Two of these seat each of a drone's booms under its wing.

Datum: the boom's axis.
- Boom: carbon tube, 25 mm outside, with an upright 3.1 mm hole in its top for a 3 mm pin.
- Two M4 bolts, upright, 33 mm either side of the axis. They also hold a cap under the boom.
- The wing rests on top through two feet, 22 × 12 mm, centred on the bolts, 17.5 mm above the axis.
- The boom must keep its roll angle and its place along the aircraft when the bolts are out.
- Load: 200 N upward in flight and in level landings; 750 N if the rear legs touch first.
- Outdoors, dry.
- Eight a year.

To keep its setting when unbolted, the saddle must belong to the boom. It is bonded in a 25.1 mm half bore and pinned through the crown.

It is a block, 86 mm wide, 17.5 mm high and 12 mm along the boom, milled from 6061-T6 flat bar. The flat top is the wing's seat, and all its features lie in two directions.

The weakest section is the crown: 4.95 mm thick, and 8.9 mm long beside the pin hole. At 200 N, with the boom pressing about 6 mm off centre, it bends by 100 × (33 − 6) = 2,700 N mm, or 74 MPa.

At 750 N the result depends on where the wing's feet bear. It is about 165 MPa at their inner edges and 280 MPa at the bolt line, which is the alloy's yield. A rear-first landing may therefore use all the margin, and the saddles need inspecting after one.

The model, in FreeCAD:

```python
"""Saddle. Pinned and bonded on the boom, which then can't roll or slide, and keeps its rigging when it is unbolted."""

import FreeCAD as App
import Part
from FreeCAD import Vector

FIT = 0.1  # play of the bore on the boom, on the diameter
CLEAR = {2: 2.2, 2.2: 2.4, 2.9: 3.1, 3: 3.4, 4: 4.5, 5: 5.5}  # clearance holes
BOOM_D = 25
LOCATOR_HOLE = 3.1
BOLT_X = 33
SADDLE_W = 86
SADDLE_T = 12
SADDLE_H = 17.5


def rod(diameter, start, end):
    """A round boss or hole between two points."""
    way = Vector(*end) - Vector(*start)
    return Part.makeCylinder(diameter / 2, way.Length, Vector(*start), way)


width = SADDLE_W
thickness = SADDLE_T
height = SADDLE_H
bolt_x = BOLT_X
bolt = 4
bore = BOOM_D + FIT

clamp = Part.makeBox(width, thickness, height, Vector(-width / 2, -thickness / 2, 0))
clamp = clamp.cut(rod(bore, (0, -thickness / 2, 0), (0, thickness / 2, 0)))
for x in (-bolt_x, bolt_x):
    clamp = clamp.cut(rod(CLEAR[bolt], (x, 0, 0), (x, 0, height)))
clamp = clamp.cut(rod(LOCATOR_HOLE, (0, 0, 0), (0, 0, height)))

result = clamp.removeSplitter()
Part.show(result)
```
